A bag gripper lifts bags on two rows of steel tines, and each row needs a bar that holds nine upright tine roots of 16 mm at 60 mm pitch, centred on its length. Four swing plates, 15.9 mm thick, carry the bar at ±90 and ±210 mm from its middle; their upright edges stand 15 mm outside the line of the tines, and are straight down to 12 mm below the bar's middle, where a rounded corner begins. A jolt of 2 g, with the bag pressed down from above, puts 490 N on the row, up to 150 mm inward from the bar. Single tines get bent and must be replaceable on site. The bar may be 560 mm long, it moves on the end of a robot arm and gets hosed down, and 400 are needed a year.

Weight at the end of an arm costs speed, and the load is small. Even with all 490 N in the middle of the widest span, 180 mm, the bar bends with 22 N m. At a tine hole it keeps about 2,100 mm³, so that is 10.5 MPa. The load's 150 mm lever also twists the bar with 74 N m. The plates' edges lie 15 mm further out, so the joint there takes 81 N m. The bar tips about the point where the straight edges end, 12 mm below the four screws, and that pulls each with some 1,700 N if they share it, which is little for an M8.

So it is a 30 mm square bar of 6061-T6, sawn to 530. Its outer face lies 15 from the tines and bears flat on the plates' edges.

The tines stand in reamed through holes of 16.03, with 7 mm of metal on either side. A 6 mm cross hole at each takes a spring pin, so a bent tine comes out with a punch.

Four 9 mm holes take the M8 screws into the plates. At ±90 and ±210 they fall midway between two tines, which leaves 17.5 mm of solid bar between the holes.

The model, in CadQuery:

```python
"""Tine bar."""

import cadquery as cq

EDGE_BREAK = 0.3  # on the cut edges of pieces that are too large to tumble
CLEAR = {3: 3.4, 4: 4.5, 5: 5.5, 6: 6.6, 8: 9, 10: 11, 12: 13.5, 16: 17.5, 20: 22, 24: 25}
ARM_X = 210
LEVER_X = 90
BAR = 30
BAR_L = 530
JAW_XS = (-ARM_X, -LEVER_X, LEVER_X, ARM_X)
TINE_D = 16
TINE_PITCH = 60
TINES = 9
TINE_XS = [TINE_PITCH * (k - TINES // 2) for k in range(TINES)]
TINE_HOLE_D = 6  # a spring pin holds each tine

bar = (
    cq.Workplane("XY")
    .box(BAR_L, BAR, BAR)
    .edges()
    .chamfer(EDGE_BREAK)
    .faces(">Z")
    .workplane(origin=(0, 0, 0))
    .pushPoints([(x, 0) for x in TINE_XS])
    .hole(TINE_D + 0.03)
    .faces("<Y")
    .workplane(origin=(0, 0, 0))
    .pushPoints([(x, 0) for x in TINE_XS])
    .hole(TINE_HOLE_D)
    .faces("<Y")
    .workplane(origin=(0, 0, 0))
    .pushPoints([(x, 0) for x in JAW_XS])
    .hole(CLEAR[8])
)

result = bar
```
